Where a servo's flat lead of three 1.15 mm wires leaves the case, this part must grip it and guard it from the edge, so that tugs and vibration don't reach the solder joints. From the case's outer end face, the wall is 1.3 mm thick and the control board begins at 2.2; the opening is 5.0 mm wide and 2.15 high, centred 2.5 above the underside, and splits along a seam, so the part can be laid in before the case closes. Just behind the wall, below the seam, the blocks for the case screws stand 5.7 apart. The servo is tipped, lead first, through a 23.5×12.5 mm cut-out in a 1.5 mm plate, which leaves little room outside the 23 mm case; 20,000 a year, in sun and dry air.

The opening closes as the case is screwed together, and that closing does the gripping. The neck is 2.35 mm high in a 2.15 mm notch. With the 1.15 mm wires taken off, 1.2 mm of soft material gives up 0.2, a squeeze of 17%. A thermoplastic elastomer, TPE, takes that and moulds quickly.

A flange 5.8×2.8 mm and 0.8 thick lies behind the wall, so a tug can't draw the grommet out. It ends 2.15 mm from the outer face, just short of the board. The screw blocks pinch its width by about 0.1 mm, or 2%, which the soft flange takes easily. The neck is 1.35 long for the 1.3 mm wall, and at 4.7 wide it has room to spread sideways as it is squeezed.

Outside, a boot supports the lead where it bends. It is only 3.3 mm long and 2.35 high, so that the case can still tip into the cut-out. One slot, 3.45×1.15 mm with round ends, runs right through for the flat lead.

CAD program (CadQuery, mm):

```python
"""Grommet."""

import cadquery as cq

WALL = 1.3
LEAD_D = 1.15
BOOT_L, BOOT_W, BOOT_H, BOOT_R = 3.3, 5.2, 2.35, 0.4  # low, so that the case tips into a 23.5 x 12.5 cut-out
NECK_W, NECK_L = 4.7, WALL + 0.05  # as high as the boot; the notch squeezes it on the lead by 17%
FLANGE_W, FLANGE_H, FLANGE_T = 5.8, 2.8, 0.8
GROMMET_SLOT_W, GROMMET_SLOT_H = 3 * LEAD_D, LEAD_D


def grommet_body():
    """x = 0 is the end face of the case and z = 0 the middle of the opening, 2.5 above the underside; the boot points to -x."""
    boot_root = cq.Sketch().rect(FLANGE_W, BOOT_H).vertices().fillet(BOOT_R)
    boot_end = cq.Sketch().rect(BOOT_W, BOOT_H).vertices().fillet(BOOT_R)
    boot = (
        cq.Workplane("YZ")
        .placeSketch(boot_root, boot_end.moved(cq.Location(cq.Vector(0, 0, -BOOT_L))))
        .loft()
    )
    neck = cq.Workplane("YZ").rect(NECK_W, BOOT_H).extrude(NECK_L)
    flange = (
        cq.Workplane("YZ")
        .workplane(offset=NECK_L)
        .rect(FLANGE_W, FLANGE_H)
        .extrude(FLANGE_T)
        .edges("|X")
        .fillet(BOOT_R)
    )
    return boot.union(neck).union(flange)


slot = (
    cq.Workplane("YZ")
    .slot2D(GROMMET_SLOT_W, GROMMET_SLOT_H)
    .extrude(BOOT_L, both=True)
)

result = grommet_body().cut(slot)
```
